Cross member from which two tilt cylinders hang, in front of a manipulator's post. Datum: the post's axis, and the height of the cylinders' upper pins.
- The cylinders lie 120 mm either side of the post and 130 mm ahead of it.
- Each has an eye of 25 mm radius, 60 mm wide, held between two 12 mm plates 61 mm apart. These plates have to be carried.
- Each cylinder's 140 mm square cap starts 45 mm below the pins and rocks by 4°.
- Two 10 mm support arms come forward from the post, with inner faces 100 mm apart, and end 85 mm ahead of the axis.
- Load: 7.4 kN upward at each cylinder.
- 200 a year.

The pin plates need support on several sides, and the cylinder eyes must swing between them. A channel with its open side down does both: the plates are welded in across it, and the eyes hang inside. Rolled channels of this width have legs of only about 50 mm, so it is welded from 8 mm S235: two 80 mm flats with a 74 mm strip between their upper edges. The seams are 6 mm bevels on the outside, which leaves the inner corners square for the pin plates. It is 325 mm long, which ends flush with the outermost plates.

The section is 90 mm wide with 8 mm walls. That leaves 74 mm inside, 12 mm clear on each side of an eye. At 80 mm high, the legs end 13 mm above the cylinder caps. A cap's edge rises only 5 mm when it rocks.

Lengthwise bending is light. Each cylinder pushes 65 mm outside its support arm, so bending is 7,360 × 65 = 480 N m and the stress about 20 MPa.

The weak spot is the rear leg beside the arms. The pins lie 45 mm ahead of the arms' ends, so each arm also pries at the leg with 7,360 × 45 = 331 N m. Over a weld 70 mm high that is about 3 × 331,000 / 70² = 200 N per mm at the lower edge, and the nearest pin plate is 17.5 mm away. The leg's bending there is about 200 × 17.5 / 2 = 1,750 N mm per mm, roughly 165 MPa against a yield point of 235 MPa. It holds the push, but fatigue at these welds is not yet worked out. The flat rear leg gives the arms a straight weld.

CAD program (CadQuery, mm):

```python
"""Hanger channel, drawn on end.

z runs along it from one end, y down from its top, which lies 48 mm above the pins,
and x forward from the pins' line, 130 mm ahead of the post's axis.
"""

import cadquery as cq

CRANK_Y = 120
HANGER_W = 90
HANGER_H = 80
HANGER_WALL = 8
HANGER_GAP = 61
HANGER_WEB_T = 12
HANGER_GRIP = HANGER_GAP + 2 * HANGER_WEB_T
HANGER_L = 2 * CRANK_Y + HANGER_GRIP

w, inner = HANGER_W / 2, HANGER_W / 2 - HANGER_WALL
channel = (
    cq.Workplane("XY")
    .polyline([(-w, 0), (w, 0), (w, HANGER_H), (inner, HANGER_H), (inner, HANGER_WALL), (-inner, HANGER_WALL), (-inner, HANGER_H), (-w, HANGER_H)])
    .close()
    .extrude(HANGER_L)
)

result = channel
```
